- Needed: 40 a year, to hold a radio at the edge of a spraying aircraft's body, outdoors in rain and spray mist.
- Datum: two M4 threaded pillars under a flat flange, 44 mm apart along the body's edge. Screws enter from above.
- The radio weighs 0.22 kg. Its case is 104 x 58 mm, with two M4 threads 70 mm apart on its long centre line.
- A dome on its other side, 88 mm across and centred 8 mm outboard of the middle between the threads, reaches 50 mm from the mounting face. It must look down and outward, with the mounting face 20 to 25 degrees from level, rising outward.
- The dome's centre must be at least 110 mm outboard of the pillars, and its lowest point at least 70 mm above the flange, for cables.
- Landing shock: 3 g.

One bent strip does all of this: a foot, a riser and a sloping roof with the radio hung beneath. I laser-cut it from 3 mm 5052, which takes the bends without cracking, and anodise it.

The first bend turns up 70 degrees and the second back 48, which leaves the roof at 22 degrees. The leaning 113 mm riser gives both height and reach. The roof is 123 mm long and the strip 60 mm wide, so it covers the case.

The first bend begins 12 mm beyond the foot's holes, which leaves room for the screw heads. At 3 g the radio pulls with 6.5 N about 140 mm out, as its weight hangs below the sloping roof. The strip's own 0.13 kg adds 3.8 N at 71 mm, which makes 1.2 N m in all. Across the two foot holes the strip has 76 mm³ of section modulus, so the stress is only about 16 MPa.

CAD program (FreeCAD, mm):

```python
"""Radio bracket. Its foot lies on the flange at z = 0; x points outboard from the foot's inner end, which is 6 mm inboard of the pillars."""

import FreeCAD as App
import Part
from FreeCAD import Vector

RADIO_SCREW_Y = 22
RADIO_SCREW_X = (35, 105)
RADIO_BRACKET = dict(t=3, r=4, width=60, legs=[18, 113, 123], angles=[70, -48],
                     holes=[(0, 6, y, 4.5) for y in (-RADIO_SCREW_Y, RADIO_SCREW_Y)] + [(2, x, 0, 4.5) for x in RADIO_SCREW_X])
Y = Vector(0, 1, 0)


def hole(d, a, b):
    return Part.makeCylinder(d / 2, (b - a).Length, a, b - a)


def bend(strip, leg, angle):
    """The turn about a bend's centre, from the end of a leg."""
    centre = strip["r"] + strip["t"] if angle > 0 else -strip["r"]
    turn = App.Placement(Vector(leg, 0, centre), App.Rotation(Y, -angle))
    return turn * App.Placement(Vector(0, 0, -centre), App.Rotation())


def strip_legs(strip):
    """Where each flat leg of a bent strip begins, on its underside."""
    places = [App.Placement()]
    for leg, angle in zip(strip["legs"], strip["angles"]):
        places.append(places[-1] * bend(strip, leg, angle))
    return places


def point(place, p):
    return place.multVec(Vector(*p))


def line(a, b):
    return Part.LineSegment(a, b).toShape()


def long_side(strip, places, y, z):
    """The edges along a bent strip at height z above its underside, from its first leg to its last."""
    legs = strip["legs"]
    edges = []
    for i, (place, leg) in enumerate(zip(places, legs)):
        end = point(place, (leg, y, z))
        edges.append(line(point(place, (0, y, z)), end))
        if i < len(strip["angles"]):
            middle = point(place * bend(strip, leg, strip["angles"][i] / 2), (0, y, z))
            edges.append(Part.Arc(end, middle, point(places[i + 1], (0, y, z))).toShape())
    return edges


strip = RADIO_BRACKET

t, width, places = strip["t"], strip["width"], strip_legs(strip)
y0 = -width / 2
last = strip["legs"][-1]

# Side profile of the strip
underside = long_side(strip, places, y0, 0)
top = long_side(strip, places, y0, t)
outer_end = line(point(places[-1], (last, y0, 0)), point(places[-1], (last, y0, t)))
inner_end = line(Vector(0, y0, t), Vector(0, y0, 0))
profile = Part.Face(Part.Wire(underside + [outer_end] + top[::-1] + [inner_end]))

part = profile.extrude(Y * width)
for leg, s, y, d in strip["holes"]:
    part = part.cut(hole(d, point(places[leg], (s, y, -1)), point(places[leg], (s, y, t + 1))))

result = part
Part.show(result)
```
